A small brushed motor drives a servo's gear train through this pinion, in a product sold as all metal-geared.

- Motor shaft: plain steel, 1 mm diameter, standing 3.4 mm out of the motor's face. The motor's nose takes up the first 0.8 mm.
- Mating wheel: 47 teeth, module 0.2, 20° pressure angle, profile shift -0.4, at 5.7 mm centres. It lies between 1.3 and 2.3 mm from the motor's face and can float 0.15 mm outward.
- Reduction 4.7:1.
- Stall torque 1.32 mN·m, either way; up to 30,000 rpm.
- It must never slip on the shaft, and there is no room for a screw or key.
- 500,000 a year.

A 4.7:1 reduction against 47 teeth means 10 teeth. Shifting them by +0.4 balances the wheel's -0.4, so the centres stay at 5.7 mm, and it thickens the roots. The root circle is then 1.66 mm, which leaves 0.34 mm of wall round the bore.

Brass pinion wire comes with its teeth already drawn, so each piece only needs cutting off, facing, drilling and reaming. The tooth load is 1.3 N at stall, which brass carries easily.

The bore is reamed to 0.985 for a press fit. That 1.5% of stretch is beyond brass's elastic range, so the wall gives slightly as it goes on and keeps its grip; a hard, brittle metal could split.

At 2.3 mm long, the pinion starts 0.3 mm above the motor's nose and ends near the shaft's tip. That is more than the 1 mm wheel needs, and the extra length goes to grip.

The part in CadQuery (millimetres):

```python
"""Motor pinion."""

import math
import cadquery as cq


class Teeth:
    """Involute teeth of 20 degrees; the first is centred on +X."""

    def __init__(self, module, count, shift, backlash, angle=20):
        self.module = module
        self.count = count
        self.shift = shift
        self.backlash = backlash
        self.angle = angle

    @property
    def tip_d(self):
        return self.module * (self.count + 2 + 2 * self.shift)

    @property
    def root_d(self):
        return self.module * (self.count - 2.5 + 2 * self.shift)

    @property
    def base_d(self):
        return self.module * self.count * math.cos(math.radians(self.angle))

    @property
    def half_pitch(self):
        return 180 / self.count

    def half_tooth(self, d):
        """The angle from a tooth's middle to its flank, on the circle of diameter d."""
        a, b = math.radians(self.angle), math.acos(min(self.base_d / d, 1))
        thick = math.pi / 2 + 2 * self.shift * math.tan(a) - self.backlash / self.module
        return math.degrees(thick / self.count + math.tan(a) - a - math.tan(b) + b)


PINION_PLAY = 0.005
MOTOR_TEETH = Teeth(0.2, 10, 0.4, PINION_PLAY)
MOTOR_PINION_L = 2.3
MOTOR_PINION_BORE = 0.985


def polar(r, degrees):
    return r * math.cos(math.radians(degrees)), r * math.sin(math.radians(degrees))


def toothed(teeth):
    """A gear's section. Each gap ends in a round root, below the reach of the mating tips."""
    foot = max(teeth.root_d + teeth.module / 2, teeth.base_d)
    flank = (foot, (2 * foot + teeth.tip_d) / 3, teeth.tip_d)
    outline = cq.Workplane("XY").moveTo(*polar(foot / 2, -teeth.half_tooth(foot)))
    for k in range(teeth.count):
        middle = 2 * k * teeth.half_pitch
        rise, fall = ([polar(d / 2, middle + side * teeth.half_tooth(d)) for d in flank] for side in (-1, 1))
        outline = (
            outline.threePointArc(rise[1], rise[2])
            .threePointArc(polar(teeth.tip_d / 2, middle), fall[2])
            .threePointArc(fall[1], fall[0])
            .threePointArc(
                polar(teeth.root_d / 2, middle + teeth.half_pitch),
                polar(foot / 2, middle + 2 * teeth.half_pitch - teeth.half_tooth(foot)),
            )
        )
    return outline.close()


pinion = (
    toothed(MOTOR_TEETH)
    .moveTo(0, 0)
    .circle(MOTOR_PINION_BORE / 2)
    .extrude(MOTOR_PINION_L)
)

result = pinion
```
